On one side of a surveying telescope the tilting bearing must be free to slide while a spring pushes it inward, so that the axis never has play; this part houses both. It fits an aluminium upright with a 41 mm bore and a machined boss 55 mm across. From the boss's face, outward positive, the steel bearing, 37 mm across, lies from -2 to 5 mm, and a 70 N wave spring, 32.4 to 36.6 mm across, takes the next 1.5 mm. A hub turns from 8 mm outward, 28.4 mm across at its nose and wider from 8.5 mm, and from 3.5 mm read heads stand 28 mm from the axis. It works from -20 to +50 °C; 4,000 a year.

Bored straight into the upright, the seat would close on the steel ring by about 0.02 mm at -20 °C and the bearing would stop sliding. A bush of 303 stainless halves that. The 0.01 mm that remains has to be allowed for in the seat's tolerance.

It is turned from bar. The 40.99 mm outside centres in the upright over 3 mm, and a 54.4 mm flange, 3 mm thick, lies on the boss with four M2.5 screws on a 48 mm circle, inside the read heads.

The 37 mm bore runs 1.5 mm past the bearing to make room for the spring, then a floor 1.4 mm thick takes its push. The floor is open to 32 mm, so the spring rests on its full width and the hub's 28.4 mm nose has room. The bush ends at 7.9 mm, 0.6 mm short of the wider part of the hub.

The part in build123d (millimetres):

```python
"""Floating bush. z runs outward from the telescope's middle; the boss's face lies at z = 45."""

import math
from build123d import *

CLEAR = {2: 2.4, 2.5: 2.9, 3: 3.4}
RIB_D = 32
AXIS_BEARING_D, AXIS_BEARING_W = 37, 7  # each axis runs in two 71805 of class P4
AXIS_SPRING_H = 1.5
BORE_D = 41
BOSS_D = 55
BOSS_X = 45
BUSH_SCREW_R = 24
TRUNNION_SHOULDER = 43
DOWN = (Align.CENTER, Align.CENTER, Align.MAX)
CUT = Mode.SUBTRACT


def polar(radius, *angles):
    return [(radius * math.cos(math.radians(a)), radius * math.sin(math.radians(a))) for a in angles]


def level(z, way=1):
    """Looking down on height z, or up at it."""
    return Plane((0, 0, z), (1, 0, 0), (0, 0, way))


def half_section(*corners):
    """Half the section of a round piece, from corners (diameter, z) or (diameter, z, chamfer)."""
    points = []
    for before, (d, z, *edge), after in zip(corners[-1:] + corners[:-1], corners, corners[1:] + corners[:1]):
        here = Vector(d / 2, z)
        points += [here + (Vector(n[0] / 2, n[1]) - here).normalized() * edge[0] for n in (before, after)] if edge else [here]
    with BuildSketch(Plane.XZ) as section:
        Polygon(*[(p.X, p.Y) for p in points], align=None)
    return section.sketch


def on(plane, points):
    return Locations(*[plane.location * Pos(*p[:2]) for p in points])


def bore(plane, points, d, depth, edge=0):
    """Flat-bottomed holes into the plane, with a lead-in."""
    with on(plane, points):
        Cylinder(d / 2, depth, align=DOWN, mode=CUT)
        if edge:
            Cone(d / 2, d / 2 + edge, edge, align=DOWN, mode=CUT)


QUARTERS = (45, 135, 225, 315)
BUSH_POINTS = polar(BUSH_SCREW_R, *QUARTERS)
BEARING_END = TRUNNION_SHOULDER + AXIS_BEARING_W
BUSH_FACE = BOSS_X + 3


def trunnion_bush(floor, end, *lip):
    """Holds a ball bearing, whose outer ring looks at this floor."""
    inner = TRUNNION_SHOULDER - 1
    with BuildPart() as bush:
        revolve(half_section((AXIS_BEARING_D, inner, 0.3), (BORE_D - 0.01, inner, 0.5), (BORE_D - 0.01, BOSS_X), (BOSS_D - 0.6, BOSS_X, 0.3), (BOSS_D - 0.6, BUSH_FACE, 0.3), (BORE_D, BUSH_FACE), (BORE_D, end, 0.3),
                             *(lip or [(RIB_D, end)]), (RIB_D, floor), (AXIS_BEARING_D, floor)), Axis.Z)
        bore(level(BUSH_FACE), BUSH_POINTS, CLEAR[2.5], 3)
    return bush.part


result = trunnion_bush(BEARING_END + AXIS_SPRING_H, BEARING_END + AXIS_SPRING_H + 1.4)
```
